16,000 a year are needed of the piece that fastens a drone's tubular arm to its hub from the inside.

- The arm is a square aluminium tube, 20 mm outside and 17 mm in the bore. Datum: its root end.
- The hub's plates lie on the tube's upper and lower faces. At 7 and 43 mm from the datum an M4 screw comes through each plate and wall, and reaches to 2 mm from the tube's axis.
- The piece must find its own depth in the tube, so that its threads line up with the holes.
- Room: up to 70 mm into the tube, where motor leads enter; up to 6 mm out of its end, within the tube's outline.
- Load: a landing bends the arm with 108 N m at the outer screws, at most about 3.5 kN on one screw.
- Every gram counts.

Metal is needed only round the two screw axes. So I draw two 10 mm bosses, 36 mm apart, joined by an upright web 3.2 mm thick. Fins of the same thickness reach toward the side walls and centre the bosses. A solid bar would fill the tube with idle weight.

At this volume the shape suits die casting in A380. The die parts at mid-height, with 2° of draft each way and 1.5 mm fillets beside the bosses. The cored holes are drilled out and tapped M4 right through, so both screws use one thread.

The block is 16.8 mm high in the 17 mm bore, which leaves a glue line. Each screw has 6.4 mm of thread; 3.5 kN on that is roughly 60 MPa of shear. At the heel a small lip stands 1.3 mm above the body, on the upper side only, and stops on the tube's end. It stays inside the 20 mm outline, clear of the plates. The front edges are bevelled to start in the bore.

The part in build123d (millimetres):

```python
"""Root block. Two tapped bosses on a web, with fins that centre them in the tube; parted in the middle.

The origin is on the tube's axis, midway between the screws and 25 mm inside the tube's root end; x points into the tube.
TUBE_FROM (the root end) and ROOT_SCREWS count from the centre of the hub."""

import math
from build123d import *

CAST_DRAFT = 2
TUBE = 20
TUBE_WALL = 1.5
TUBE_BORE = TUBE - 2 * TUBE_WALL
TUBE_FROM = 57
ROOT_SCREWS = (64, 100)
ROOT_H, ROOT_W, ROOT_BOSS_D, ROOT_WEB, ROOT_FILLET = TUBE_BORE - 0.2, TUBE_BORE - 0.4, 10, 3.2, 1.5  # block inside the tube's root
ROOT_LIP_L, ROOT_LIP_W, ROOT_LIP_H, ROOT_LEAD_IN = 2, 4.5, 1.3, 0.8  # its lip stops on the tube's end
ROOT_PITCH, ROOT_R = ROOT_SCREWS[1] - ROOT_SCREWS[0], sum(ROOT_SCREWS) / 2
ROOT_TIP, ROOT_STOP = (ROOT_PITCH + ROOT_BOSS_D) / 2, TUBE_FROM - ROOT_R  # from the middle between the block's screws
ROOT_HEEL = ROOT_STOP - ROOT_LIP_L

h, c, lip = ROOT_H / 2, ROOT_LEAD_IN, ROOT_H / 2 + ROOT_LIP_H
with BuildPart() as block:
    with BuildSketch() as outline:
        Rectangle(ROOT_PITCH, ROOT_WEB)
        with GridLocations(ROOT_PITCH, 0, 2, 1):
            Circle(ROOT_BOSS_D / 2)
            SlotOverall(ROOT_W, ROOT_WEB, rotation=90)
        with Locations((ROOT_HEEL, 0)):
            RectangleRounded(-ROOT_HEEL - ROOT_PITCH / 2, ROOT_LIP_W, 0.9, align=(Align.MIN, Align.CENTER))
        fillet([v for v in outline.vertices() if abs(math.hypot(abs(v.X) - ROOT_PITCH / 2, v.Y) - ROOT_BOSS_D / 2) < 0.01 and abs(v.Y) > 1], ROOT_FILLET)
    extrude(amount=lip)
    draft(block.faces().filter_by(Axis.Z, reverse=True), Plane.XY, CAST_DRAFT)
    mirror(about=Plane.XY)
    with BuildSketch(Plane.XZ):
        Polygon((ROOT_HEEL - 1, -h), (ROOT_TIP - c, -h), (ROOT_TIP + c, 2 * c - h), (ROOT_TIP + c, h - 2 * c), (ROOT_TIP - c, h), (ROOT_STOP, h),
                (ROOT_STOP - 2 * ROOT_LIP_H * math.tan(math.radians(CAST_DRAFT)), lip + ROOT_LIP_H), (ROOT_HEEL - 1, lip + ROOT_LIP_H), align=None)
    extrude(amount=ROOT_W, both=True, mode=Mode.INTERSECT)
    with GridLocations(ROOT_PITCH, 0, 2, 1):
        Hole(2)  # M4 through

result = block.part
```
